A sign bar lies across the peaks of a tyre rack's two end hoops and is held by one upright M6 bolt at each. This part sits in the hoop, between bar and nut. The datum is the top of the hoop's tube on the bolt's axis.

- The hoop is round steel tube, 19 mm in diameter with a 2 mm wall, curved at this point, with a plumb 10 mm hole right through.
- The bar's underside is flat and 30 mm wide. It must rest on this part alone, not on the round tube or anything that fixes the part to it.
- The nut, 10 mm across flats, tightens from below with up to 10 kN. The tube must not be squeezed.
- Outdoor use, in rain.
- Quantity: 4,000 a year, two a rack.

The clamp force has to pass through the tube without loading its walls, so the part is a flanged sleeve, turned from S355 bar because it is welded to the hoop and coated with it.

The body is 9.8 mm in diameter, an easy fit in the 10 mm hole, with a 6.6 mm bore for the bolt. It reaches 20 mm below the flange while the tube is 19 mm deep, so the nut meets the sleeve before it could touch the tube. A 0.2 mm chamfer leads it in. At that end, the smallest section, 10 kN on 35 mm² gives 284 MPa, below the 345 MPa yield of S355 bar over 16 mm thick.

The 19 mm flange gives the bar a flat seat on a curved tube. It is 3 mm high, so a 2 mm weld bead on each side stays below the bar.

CAD program (CadQuery, mm):

```python
"""Peak bush. Its flange is the sign bar's flat seat, and the nut bears on its other end.

Drawn upside down: z = 0 is the bar's seat, 3 mm above the top of the tube, and z runs down to the nut.
"""

import cadquery as cq

BUSH_D = 9.8
BUSH_L = 23
BUSH_LEAD = 0.2
BUSH_FLANGE_D, BUSH_FLANGE_H = 19, 3  # lifts the sign bar clear of the 2 mm beads
M6_HOLE = 6.6

result = (
    cq.Workplane("XY")
    .circle(BUSH_D / 2)
    .extrude(BUSH_L)
    .faces(">Z")
    .edges()
    .chamfer(BUSH_LEAD)
    .union(cq.Workplane("XY").circle(BUSH_FLANGE_D / 2).extrude(BUSH_FLANGE_H))
    .faces(">Z")
    .workplane(origin=(0, 0, 0))
    .hole(M6_HOLE)
)
```
